At the undriven end of a ball screw axis, a support guides the screw and takes the carriage's end stops. Origin: x on the centreline, y on the support's face toward the carriage, z on the base's underside, mm.
- Bearing: 30 outside, 9 wide, axis at z 33; its outer ring must slide 0.3 as the screw warms.
- Base: two level seats at z 19, outward from x ±26.1, ending at y 15; between them a trough that narrows to x ±22 at its floor, z 7.5. M6 at x ±42, y 5.5; 4 mm dowels at x ±33, y 7.5.
- Two rubber stops at (±13, 57), M3; together up to 4 kN in a crash, by estimate.
- Top cover on z 64: M3 at x ±20, y 7.5.
- Room: side walls 120 apart; an end cap leaves space to y 24.
- 1,000 needed yearly.

Axis height matters most, so feet and bore are milled in one set-up from 6061-T6. The 30 H7 bore runs straight through the 15 mm thickness and lets the bearing slide.

The bore's lowest point is z 18, below the seats at z 19. A keel therefore hangs into the trough down to z 12 and leaves 6 mm under the bearing.

In a crash the stops push 38 above the seats and tip the support about the base's end. The M6 screws stand 9.5 ahead of that edge: 4,000 × 38 / 9.5 / 2 = 8 kN each. In the middle of the thickness they would see 10 kN. This is the part's hardest load, and a crash test should confirm it.

The feet are 12.5 thick under the screw heads. Above them the body narrows to 60 and rises to z 64, where it carries stops and cover. One dowel hole is round, the other a slot. Anodised.

The part in build123d (millimetres):

```python
"""Far support."""

from build123d import *

PITCH = {3: 0.5, 4: 0.7, 5: 0.8, 6: 1.0}
CORE = {3: 2.5, 4: 3.3, 5: 4.2, 6: 5.0}
CLEAR = {3: 3.4, 4: 4.5, 5: 5.5, 6: 6.6}
LEAD_IN = 0.5
DOWEL_SLIP = 4.02
DOWEL_DEEP = 6
DOWEL_SLOT = 1  # the second dowel of a pair sits in a slot, so their distance needn't match
SEAT_Z = 19
AXIS_Z = 33
PLATE_R = 1.5
COVER_Z = 64
COVER_X = 20
COVER_THREAD = 6
SUPPORT_T, SUPPORT_X, SUPPORT_FOOT_X, SUPPORT_FOOT_Z, SUPPORT_R = 15, 30, 48, 31.5, 5.5
KEEL_X, KEEL_Z, SUPPORT_SCREW_X = 16, 12, 42
SUPPORT_SCREW_Y = 5.5  # M6, ahead of the middle, against the tipping moment of the bumpers
SUPPORT_DOWEL_X = 33
TAIL_BEARING_D = 30
BUMPER_THREAD = 5
FAR_BUMPERS = [(-13, 57), (13, 57)]
DOWN = (Align.CENTER, Align.CENTER, Align.MAX)
TO_NEAR = Rot(90, 0, 0)
TO_FLOOR = Rot(180, 0, 0)
SUPPORT_SCREWS = [(s * SUPPORT_SCREW_X, SUPPORT_SCREW_Y) for s in (-1, 1)]
SUPPORT_DOWELS = [(s * SUPPORT_DOWEL_X, SUPPORT_T / 2) for s in (-1, 1)]


def across(y):
    """The plane across the module at y: x to the right, z up, its normal toward the drive end."""
    return Plane.XZ.offset(-y)


def drill(places, d, depth):
    with Locations(*places):
        Cylinder(d / 2, depth, align=DOWN, mode=Mode.SUBTRACT)


def drill_depth(size, thread):
    return thread + 3 * PITCH[size]


def tap(places, size, thread):
    """Blind tapped holes: the thread at its major diameter, and the core hole beyond it."""
    drill(places, size, thread)
    drill(places, CORE[size], drill_depth(size, thread))


def lead_in(places, d, size=LEAD_IN):
    with Locations(*places):
        Cone(d / 2, d / 2 + size, size, align=DOWN, mode=Mode.SUBTRACT)


def dowel_slot(place, along, grow=0.0):
    """The slot for the second dowel of a pair; along is its angle in the face."""
    with BuildSketch() as slot:
        with Locations(place):
            SlotCenterToCenter(DOWEL_SLOT, DOWEL_SLIP + 2 * grow, rotation=along)
    return slot.sketch


def dowel_seats(face, places, along):
    """A reamed hole and a slot for a pair of dowels, both with a lead-in; the face's normal points into the piece."""
    mouth = [Location(face) * Pos(*places[0]) * TO_FLOOR]
    drill(mouth, DOWEL_SLIP, DOWEL_DEEP)
    lead_in(mouth, DOWEL_SLIP)
    extrude(face * dowel_slot(places[1], along), amount=DOWEL_DEEP, mode=Mode.SUBTRACT)
    extrude(face * dowel_slot(places[1], along, LEAD_IN), amount=LEAD_IN, taper=45, mode=Mode.SUBTRACT)


def from_above(points, z):
    return [Pos(x, y, z) for x, y in points]


def from_near(points, y):
    return [Pos(x, y, z) * TO_NEAR for x, z in points]


def both_sides(half):
    """A closed outline from its right half, which runs from the bottom to the top."""
    return half + [(-p[0], *p[1:]) for p in reversed(half)]


def outline(corners):
    """A face inside corners (x, y) or (x, y, radius)."""
    with BuildSketch() as face:
        Polygon(*[c[:2] for c in corners], align=None)
        for x, y, radius in [c for c in corners if len(c) > 2]:
            fillet(face.vertices().sort_by_distance((x, y, 0))[0], radius)
    return face.sketch


def support_outline():
    return both_sides([(KEEL_X, KEEL_Z, PLATE_R), (KEEL_X + SEAT_Z - KEEL_Z, SEAT_Z, SUPPORT_R), (SUPPORT_FOOT_X, SEAT_Z), (SUPPORT_FOOT_X, SUPPORT_FOOT_Z, PLATE_R),
                       (SUPPORT_X, SUPPORT_FOOT_Z, SUPPORT_R), (SUPPORT_X, COVER_Z, PLATE_R)])


with BuildPart() as support:
    with BuildSketch(across(0)):
        add(outline(support_outline()))
    extrude(amount=-SUPPORT_T)
    mouth = from_near([(0, AXIS_Z)], 0)
    drill(mouth, TAIL_BEARING_D, SUPPORT_T)  # H7: the 6200 slides in it
    lead_in(mouth, TAIL_BEARING_D)
    tap(from_near(FAR_BUMPERS, 0), 3, BUMPER_THREAD)
    drill(from_above(SUPPORT_SCREWS, SUPPORT_FOOT_Z), CLEAR[6], SUPPORT_FOOT_Z)
    dowel_seats(Plane.XY.offset(SEAT_Z), SUPPORT_DOWELS, 0)
    tap(from_above([(s * COVER_X, SUPPORT_T / 2) for s in (-1, 1)], COVER_Z), 3, COVER_THREAD)

result = support.part
```
